- Hollow motor shaft of a robot joint; 900 a year.
- Positions in mm from its gear end:
  - wave generator, 24 bore, 0–29.5; inner flat 11.02 from the axis, 1–27.5
  - rubbing seal lip for a 25 shaft, 30–34
  - ball bearings 25 × 37 × 7 at 35–42 and 73–80; inner rings 28.8 outside
  - bonded rotor, 30 bore, 46–71
  - brake hub, 24 bore, 80–87.5; same flat, 82.5–87.2
  - nut, 24 pilot bore from 87.5, M21 × 0.5 thread from 92.7
  - next bearing begins at 96.8
- A 17 mm tube passes through the shaft and must not touch it.
- 3,030 rpm; 2.4 Nm from the brake; 120 N thrust.
- Greased at the gear end, dry at the motor.

Torque is no problem: 2.4 Nm on a 22/18 mm section, the ring left inside the driving flats, gives 2 MPa. The neighbours set the sizes. An 18 mm bore leaves 0.5 mm round the tube.

The shaft is turned from C45, and its journals and stubs are ground together so that gear, bearings and nut share one axis. The seal lip rubs at 4 m/s (π × 25 mm × 3,030 rpm), so its track is induction hardened before grinding.

Journals are 25.006 mm for a light press. Their 28 mm shoulders stay below the rings' 28.8 mm. A 32 mm collar stops the rotor at 46 mm, and its 29.92 mm seat leaves room for adhesive. A flat 1 mm deep at each end drives the gear and the brake hub, and leaves 2 mm of wall. The M21 thread is smaller than the 24 mm stub, so everything behind the rotor slides on over it.

The model, in OpenSCAD:

```openscad
// Large motor shaft. Its gear end, the brief's 0, lies at z = 8, and z runs toward the nut.

$fn = 96;
eps = 0.01;

CLOSE = 0.01;
BOND = 0.08;
BEARING_GRIP = 0.006;  // on the diameter of the bearings' journals, which are ground to k5
READER_GAP = 1.8;
OUTPUT_RING_T = 5;
RING_COLLAR = 0.4;
TUBE_BEARING_W = 4;
HUB_THREAD_L = 3.3;
HUB_RUN_OUT = 1;
PILOT_H = 2;

floor_z = 6;
gear_length = 34;
case_top = 86;
shaft_d = 25;
bearing_w = 7;
race_d = 28.8;
front_bearing = 43;
rear_bearing = 81;
stator_z = 51;
rotor_seat = 30;
stub_d = 24;
flat = 1;
shaft_bore = 18;
hub_thread = 21;
plate_t = 5;
pillar = 25;

// The heights that follow from the joint's stack
gear_top = floor_z + gear_length;
plate_top = case_top + plate_t;
board = plate_top + pillar;
tube_top = board - READER_GAP;
ring_foot = tube_top - OUTPUT_RING_T;
hub_floor = ring_foot - RING_COLLAR - TUBE_BEARING_W;
shaft_start = floor_z + 2;
shaft_end = hub_floor - 1;
thread_start = shaft_end - HUB_THREAD_L;
stub_end = thread_start - HUB_RUN_OUT;
wave_top = gear_top - PILOT_H - 0.5;
rear_bearing_top = rear_bearing + bearing_w;
journal_end = rear_bearing_top - 0.3;

// The anticlockwise points, with a chamfer of lead on each square outside corner.
function corners(points, lead) = let (n = len(points)) [
    for (i = [0 : n - 1])
        let (
            p = points[i],
            u = p - points[(i + n - 1) % n],
            v = points[(i + 1) % n] - p,
            size = min(lead, 0.4 * norm(u), 0.4 * norm(v))
        )
        each cross(u, v) > 0
            ? [p - u / norm(u) * size, p + v / norm(v) * size]
            : [p]
];

// Revolves (diameter, z) about the z axis.
module turned(profile, lead) {
    rotate_extrude()
        polygon(corners([for (p = profile) [p[0] / 2, p[1]]], lead));
}

// The driving flat of a motor shaft's end, as a cutter.
module flat_on(z0, z1) {
    translate([stub_d / 2 - flat, -stub_d / 4, z0])
        cube([flat + 0.2, stub_d / 2, z1 - z0]);
}

grinding_stock = 0;

journal = shaft_d + BEARING_GRIP + grinding_stock;
shoulder = race_d - 0.8;
collar = rotor_seat + 2;
front = front_bearing + bearing_w;
rotor = stator_z + 3;
stub = stub_d - CLOSE + grinding_stock;

difference() {
    turned([
        [shaft_bore, shaft_start],
        [stub, shaft_start],
        [stub, wave_top],
        [journal, wave_top],
        [journal, front],
        [shoulder, front],
        [shoulder, stator_z],
        [collar, stator_z],
        [collar, rotor],
        [rotor_seat - BOND, rotor],
        [rotor_seat - BOND, rear_bearing - 2],
        [shoulder, rear_bearing - 2],
        [shoulder, rear_bearing],
        [journal, rear_bearing],
        [journal, journal_end],
        [stub, journal_end],
        [stub, stub_end],
        [hub_thread, stub_end],
        [hub_thread, shaft_end],
        [shaft_bore, shaft_end]
    ], 0.3);

    // The stretches of the motor shaft that drive the wave generator and the brake's hub
    flat_on(shaft_start - eps, wave_top - 1);
    flat_on(plate_top - 1, stub_end + eps);
}
```
